This panel closes the left side of a robot's body, from the nose to the tail and up to the roof. 60 are needed a year.

Datum: x forward from mid-length, y out from the centre line, z from the ground.

- Lower side, upright at y 277: the nose panel ends on (x 741, z 350) to (713, 475), the tail on (-612, 475) to (-596, 430). Bonnet and rear deck meet it at z 475.
- Cabin side: from x 160 to -445 at z 475, leaning in to the roof's edge at y 230, z 660, from x 136 to -384.
- The hull's side plate stands inside, outer face at y 273.5, top at z 465. The M6 nuts behind it are at x ±320 and ±510, z 445.
- Outside, the fender's upright 2 mm wall lies flat on the lower side, held by the same four screws. Its top edge is at z 477 from x 250 to -265, and rises to 503 before and behind that.
- A lamp's cable passes at x 640, z 416, through the fender's wall too.
- The neighbours are 2 mm aluminium. Rain, and hands leaning on it.

Lower side and cabin side meet at only 14 degrees (47 mm over 185), so one blank with a single shallow fold does for both. The fold is about 600 mm long, and it saves a weld of that length just below the fender's top edge, where rain runs in. The panel is 2 mm 5052-H32 like its neighbours, so the seams melt evenly. Edges that meet another panel are set back for an outside corner weld, and paint follows.

The lower edge is free. It runs at 430 mm, which laps the hull's top edge by 35 mm, so rain drips off outside. Toward the nose it drops to 350 mm to meet the foot of the nose panel.

The panel's inner face is at 275 mm, which leaves 1.5 mm to the hull for shims. The four screw holes are 7.5 mm for M6, because two large weldments won't line up better than that. A 12 mm hole takes the lamp's cable in a grommet.

The model, in build123d:

```python
"""Body side left. Here x runs toward the tail and the left side lies at -y: the brief's x and y, both with their signs changed."""

from functools import cache
from math import radians, tan
from build123d import *

SHEET = 2
BEND_RADIUS = 2
CORNER_GAP = 0.4
CORNER_RELIEF = 1.5
RAIL_WIDE = 40
SETTING_HOLE = 7.5
TUB_X = 590
TUB_Y = 273.5
TUB_TOP = 465
FIT_GAP = 1.5  # a side, between the welded frame, tub and shell; shims fill it at the screws
CHIN_X = -705
RAIL_Z = TUB_TOP - RAIL_WIDE / 2
BODY_SCREW_X = (-510, -320, 320, 510)
BODY_Y, WAIST_Z, ROOF_Z, HEM_Z = TUB_Y + FIT_GAP + SHEET, 475, 660, 430
NOSE_TOP_X, NOSE_LOW_X, NOSE_Z, BONNET_X = -713, -741, 350, -661
BROW_X, BROW_Y, BROW_Z = -324, 60, 586
VISOR_X = -475
VISOR_RISE = 9
ROOF_FRONT_X, ROOF_REAR_X, ROOF_Y = -136, 384, 230
CABIN_FRONT_X, CABIN_REAR_X = -160, 445
TAIL_X, TAIL_LOW_X = 612, 596
FENDER_TOE_X = -697
STROBE_HOLE, GROMMET_HOLE = (-640, 416), 12
DOWN = (Align.CENTER, Align.CENTER, Align.MAX)


def facing(point, way, across=None):
    """A place at point whose z axis looks along way."""
    return Location(Plane(point, x_dir=across, z_dir=way))


def holes(spots, d, depth, countersink=0):
    """Holes down the z axis of each place. With a countersink they take an ISO 10642 head."""
    with Locations(*spots):
        Cylinder(d / 2, depth, align=DOWN, mode=Mode.SUBTRACT)
        if countersink:
            Cone(d / 2, countersink / 2, (countersink - d) / 2, align=DOWN, mode=Mode.SUBTRACT)


def both_ways(half):
    """The corners of an outline that is symmetric about its second axis."""
    return half + [(-u, v) for u, v in reversed(half)]


def edges_of(corners):
    return list(zip(corners, corners[1:] + corners[:1]))


def normal_of(corners):
    return sum((Vector(a).cross(Vector(b)) for a, b in edges_of(corners)), Vector()).normalized()


def skin_of(facets, outward):
    """Flat facets that share edges, all turned to run anticlockwise seen from outside. The first looks outward."""
    first, *rest = facets
    skin = {first: facets[first][::1 if normal_of(facets[first]).dot(Vector(outward)) > 0 else -1]}
    while rest:
        laid = {edge for corners in skin.values() for edge in edges_of(corners)}
        name, way = next((n, way) for n in rest for way in (1, -1) if any((b, a) in laid for a, b in edges_of(facets[n][::way])))
        skin[name] = facets[name][::way]
        rest.remove(name)
    return skin


def strip(names, line):
    """Facets across the robot, between the points of line and their mirror images in y."""
    return {name: [a, b, (b[0], -b[1], b[2]), (a[0], -a[1], a[2])] for name, a, b in zip(names, line, line[1:])}


def with_images(facets):
    """Facets of the left side and their mirror images on the right."""
    return {**facets, **{f"right {name}": [(x, -y, z) for x, y, z in corners] for name, corners in facets.items()}}


def fold(skin, names=None):
    """Sheet metal feature: the named facets of a skin as one piece, each bent from the first earlier one that it meets.
    Edges that meet any other facet are set back for an outside corner weld."""
    names = list(names or skin)
    normals = {name: normal_of(corners) for name, corners in skin.items()}
    meets = lambda a, b: [other for other in skin if (b, a) in edges_of(skin[other])]
    parent = {name: next(n for n in names if any(n in meets(*e) for e in edges_of(skin[name]))) for name in names[1:]}
    lines = {}
    for name in names:
        rims = []
        for a, b in edges_of(skin[name]):
            along = (Vector(b) - Vector(a)).normalized()
            bent = [n for n in meets(a, b) if parent.get(n) == name or parent.get(name) == n]
            other, angle, back = next(iter(bent + meets(a, b)), None), 0, 0
            if other:
                angle = normals[name].get_angle(normals[other]) * (1 if normals[name].cross(normals[other]).dot(along) > 0 else -1)
                back = (SHEET * (angle > 0) + BEND_RADIUS * bool(bent)) * tan(radians(abs(angle)) / 2)
                back += CORNER_GAP / 2 * (other in names and not bent)
            inward = normals[name].cross(along)
            rims.append(dict(corner=Vector(a), along=along, inward=inward, back=back, bent=bent, angle=angle))
        for p, q in edges_of(rims) + edges_of(rims[::-1]):
            if p["bent"] and p["along"].dot(q["along"]) > 0.999:
                q["back"] = max(p["back"], q["back"])
        corners = []
        for p, q in edges_of(rims):
            p["end"], q["start"] = q["corner"] + p["inward"] * p["back"], q["corner"] + q["inward"] * q["back"]
            if abs(lean := p["along"].dot(q["inward"])) > 1e-6:
                p["end"] = q["start"] = p["end"] + p["along"] * ((q["start"] - p["end"]).dot(q["inward"]) / lean)
            corners += [p["end"], q["start"]][:1 + ((p["end"] - q["start"]).length > 1e-6)]
        extrude(Face(Wire.make_polygon(corners)), SHEET, dir=-normals[name])
        lines.update({(name, rim["bent"][0]): (rim, rims[k - 1], rims[(k + 1) % len(rims)]) for k, rim in enumerate(rims) if rim["bent"]})
    for name, base in parent.items():
        (rim, before, after), (mate, _, _), normal = lines[base, name], lines[name, base], normals[base]
        reach = lambda point: (point - rim["start"]).dot(rim["along"])
        first = max(CORNER_RELIEF * bool(before["bent"]), reach(mate["end"]))
        last = min(reach(rim["end"]) - CORNER_RELIEF * bool(after["bent"]), reach(mate["start"]))
        a, b = (rim["start"] + rim["along"] * s for s in (first, last))
        centre = a - normal * (SHEET + BEND_RADIUS) if rim["angle"] > 0 else a + normal * BEND_RADIUS
        edge = Face(Wire.make_polygon([a, b, b - normal * SHEET, a - normal * SHEET]))
        add(Solid.revolve(edge, abs(rim["angle"]), Axis(centre, rim["along"] * rim["angle"])))


ROOF_TIP, ROOF_FRONT, ROOF_REAR = (BROW_X, -BROW_Y, ROOF_Z), (ROOF_FRONT_X, -ROOF_Y, ROOF_Z), (ROOF_REAR_X, -ROOF_Y, ROOF_Z)
NOSE_TOP, BONNET_FOOT, CABIN_FRONT, CABIN_REAR, TAIL_TOP = ((x, -BODY_Y, WAIST_Z) for x in (NOSE_TOP_X, BONNET_X, CABIN_FRONT_X, CABIN_REAR_X, TAIL_X))
NOSE_LOW, NOSE_RETURN, TAIL_LOW = (NOSE_LOW_X, -BODY_Y, NOSE_Z), (CHIN_X - 2, -BODY_Y, NOSE_Z), (TAIL_LOW_X, -BODY_Y, HEM_Z)
SCREEN = Plane(ROOF_TIP, x_dir=Vector(ROOF_FRONT) - Vector(ROOF_TIP), z_dir=normal_of([ROOF_TIP, CABIN_FRONT, ROOF_FRONT]))


def on_screen(y, z):
    """The point of the left windscreen facet at a half-width and a height."""
    n = SCREEN.z_dir
    return (BROW_X - (n.Y * (BROW_Y - y) + n.Z * (z - ROOF_Z)) / n.X, -y, z)


BROW_FOOT = on_screen(BROW_Y, BROW_Z)
SHELL = skin_of({
    "roof": [(x, y, ROOF_Z) for y, x in both_ways([(p[1], p[0]) for p in (ROOF_TIP, ROOF_FRONT, ROOF_REAR)])],
    **strip(["visor"], [(VISOR_X, -BROW_Y, ROOF_Z + VISOR_RISE), ROOF_TIP]),
    **strip(["back", "deck", "tail"], [ROOF_REAR, CABIN_REAR, TAIL_TOP, TAIL_LOW]),
    **with_images({
        "cabin side": [ROOF_FRONT, ROOF_REAR, CABIN_REAR, CABIN_FRONT],
        "flank": [NOSE_RETURN, NOSE_LOW, NOSE_TOP, BONNET_FOOT, CABIN_FRONT, CABIN_REAR, TAIL_TOP, TAIL_LOW,
                  (-TUB_X, -BODY_Y, HEM_Z), (FENDER_TOE_X + 10, -BODY_Y, NOSE_Z)],
        "screen": [ROOF_TIP, ROOF_FRONT, CABIN_FRONT, BROW_FOOT],
        "wing": [BROW_FOOT, CABIN_FRONT, BONNET_FOOT]}),
    **strip(["return", "nose", "ledge", "bonnet", "brow"], [NOSE_RETURN, NOSE_LOW, NOSE_TOP, BONNET_FOOT, BROW_FOOT, ROOF_TIP]),
}, (0, 0, 1))


@cache
def make_body_side_left():
    with BuildPart() as side:
        fold(SHELL, ["flank", "cabin side"])
        holes([facing((x, -BODY_Y, RAIL_Z), (0, -1, 0)) for x in BODY_SCREW_X], SETTING_HOLE, SHEET)
        holes([facing((STROBE_HOLE[0], -BODY_Y, STROBE_HOLE[1]), (0, -1, 0))], GROMMET_HOLE, SHEET)
    return side.part


result = make_body_side_left()
```
